Below a transformer's fuse housing, something must carry the two live fuse contacts under oil and guide the fuse between them. It hangs from a socket in the housing, 25 mm deep, 32.1 mm across at its floor and 32.6 mm at its mouth, and slopes down at 30° to the level. All places are from the socket's floor.

Two brass contact blocks of about 0.4 kg each, 16 mm thick with 32.1 mm bores, sit round your part with their centres at 152 and 237 mm. In each, two 6 mm contacts reach in from opposite sides to grip the fuse. The fuse is 19 mm across and lies from 137 to 252 mm; it is drawn out upwards through the housing.

When it blows, 7,620 V stands between the blocks, and the arc's gas must escape while oil flows back. One per unit, 1,000 a year.

The part has to insulate, stay stiff in hot oil and survive a burst of gas. A filament-wound glass tube does this, since its fibres run round the bore and take the pressure. It is a stock section, so grinding the outside, sawing to length and drilling are the only work.

The outside is 32 mm, which leaves 0.05 mm a side for glue in the blocks and at the socket's floor, and 0.3 mm at its mouth. It is ground to +0/−0.1 mm, since a tube as wound can vary by more than the 0.1 mm of play in the blocks. The bore is 25 mm: 3 mm of oil all round the fuse, and a wall of 3.5 mm.

It is 262 mm long and ends 10 mm beyond the fuse, so the fuse's tip stays shielded. Between the blocks, 85 − 16 = 69 mm of bare tube keep the blown fuse's voltage apart.

Cross holes of 6.5 mm at 152 and 237 mm let the 6 mm contacts through with 0.25 mm a side. Two further pairs of 10 mm holes, at 50 and 194.5 mm, let oil in and gas out. They lie clear of socket and blocks, which would otherwise cover them.

CAD program (CadQuery, mm):

```python
"""Fuse tube. z = 0 is the socket's floor, and the tube runs down from it to z = -262.

The places below are heights along the axis from a point 38 mm above that floor.
"""

import cadquery as cq

FUSE_BORE = 25
FUSE_TUBE_D, FUSE_TUBE_TOP, FUSE_TUBE_END, FUSE_CONTACTS = 32, -38, -300, (-190, -275)
FUSE_PORTS, FUSE_PORT_D = (FUSE_TUBE_TOP - 50, sum(FUSE_CONTACTS) / 2), 10  # oil in, arc gas out
BUTTON_HOLE = 6.5


def cross_bores(d, heights):
    """Rounds along X, right through the tube, at the given heights."""
    return (
        cq.Workplane("YZ")
        .pushPoints([(0, z - FUSE_TUBE_TOP) for z in heights])
        .circle(d / 2)
        .extrude(FUSE_TUBE_D, both=True)
    )


tube = (
    cq.Workplane("XY")
    .circle(FUSE_TUBE_D / 2)
    .circle(FUSE_BORE / 2)
    .extrude(FUSE_TUBE_END - FUSE_TUBE_TOP)
    .cut(cross_bores(BUTTON_HOLE, FUSE_CONTACTS))
    .cut(cross_bores(FUSE_PORT_D, FUSE_PORTS))
)

result = tube
```
